Please design the large gear that turns a steered wheel. Its lower face, z = 0, stands on a bearing's inner ring, 32 mm across, and a washer and lock nut clamp it at z = 13. The shaft is 22 mm, with a 4 mm wide round-ended key, 12 long, whose top lies 12.5 mm from the axis.

It meshes with a 20-tooth pinion of module 1 and 20° pressure angle, 45 mm away, with teeth from z = 4 to 14. A fixed housing reaches up to z = 3 outside 40 mm diameter, except in a slot for the pin described below. The gear also carries the travel stop: a 5 × 16 pin, pressed in at radius 29.5 opposite the key, hanging down to z = −3.

Peak torque is 10 N m, back and forth within half a turn. It runs under a cover, indoors. We need 240 a year.

A 45 mm centre distance with 20 teeth at module 1 leaves 70 teeth here, a ratio of 3.5. The tips are 72 mm across.

The housing forbids teeth below z = 3, so a 31 mm hub lifts them by 5 mm and leaves 2 mm of air. The teeth fill the remaining 8 mm, from z = 5 to 13, inside the pinion's width. At 10 N m they carry 10 / 0.035 = 286 N, about 83 MPa at the root. Each tooth is thinned by 0.06 mm for backlash.

The key's straight 8 mm sees 909 N on 1.5 mm of height, or 76 MPa. C45 steel takes both without hardening.

The blank is turned, hobbed and broached for the key, then blackened. The pin's hole goes straight through, 0.02 mm under size for the press fit, and leaves 1.75 mm of steel below the tooth roots.

The part in FreeCAD (millimetres):

```python
"""Steering gear."""

import math
import FreeCAD as App
import Part
from FreeCAD import Vector

KEY = (4, 10)
MODULE = 1
GEAR_TEETH = 70
BACKLASH = 0.06
GEAR_HUB, GEAR_FACE, GEAR_SEAT, STOP_R, PIN_D = 5, 8, 22, 29.5, 5
sin, cos = (lambda a, f=f: f(math.radians(a)) for f in (math.sin, math.cos))


def toothed(teeth):
    """Involute teeth, 20 degrees; one is centred on +x."""
    pitch = MODULE * teeth / 2
    base, tip, root = pitch * cos(20), pitch + MODULE, pitch - 1.25 * MODULE
    involute = lambda r: math.tan(a := math.acos(min(base / r, 1))) - a
    half = lambda r: math.degrees((math.pi * MODULE / 2 - BACKLASH) / (2 * pitch) + involute(pitch) - involute(r))
    start = max(base, root)
    edges = []
    for k in range(teeth):
        at = lambda r, way, k=k: Vector(r * cos(360 * k / teeth + way * half(r)), r * sin(360 * k / teeth + way * half(r)), 0)
        if start > root:
            edges.append(Part.LineSegment(at(root, -1), at(start, -1)).toShape())
        edges.append(Part.Arc(at(start, -1), at(pitch, -1), at(tip, -1)).toShape())
        edges.append(Part.Arc(at(tip, -1), at(tip, 0), at(tip, 1)).toShape())
        edges.append(Part.Arc(at(tip, 1), at(pitch, 1), at(start, 1)).toShape())
        if start > root:
            edges.append(Part.LineSegment(at(start, 1), at(root, 1)).toShape())
        edges.append(Part.Arc(at(root, 1), at(root, 0, k + 0.5), at(root, -1, k + 1)).toShape())
    return Part.Face(Part.Wire(edges))


GEAR_HUB_D, GEAR_KEYWAY = 31, GEAR_SEAT / 2 + 1.8

gear = toothed(GEAR_TEETH).translated(Vector(0, 0, GEAR_HUB)).extrude(Vector(0, 0, GEAR_FACE))
gear = gear.fuse(Part.makeCylinder(GEAR_HUB_D / 2, GEAR_HUB)).removeSplitter()
gear = gear.cut(Part.makeCylinder(GEAR_SEAT / 2, GEAR_HUB + GEAR_FACE))
gear = gear.cut(Part.makeCone(GEAR_SEAT / 2 + 0.4, GEAR_SEAT / 2, 0.4))
gear = gear.cut(Part.makeBox(GEAR_KEYWAY, KEY[0], GEAR_HUB + GEAR_FACE, Vector(0, -KEY[0] / 2, 0)))
gear = gear.cut(Part.makeCylinder(PIN_D / 2 - 0.01, GEAR_HUB + GEAR_FACE, Vector(-STOP_R, 0, 0)))

result = gear
Part.show(result)
```
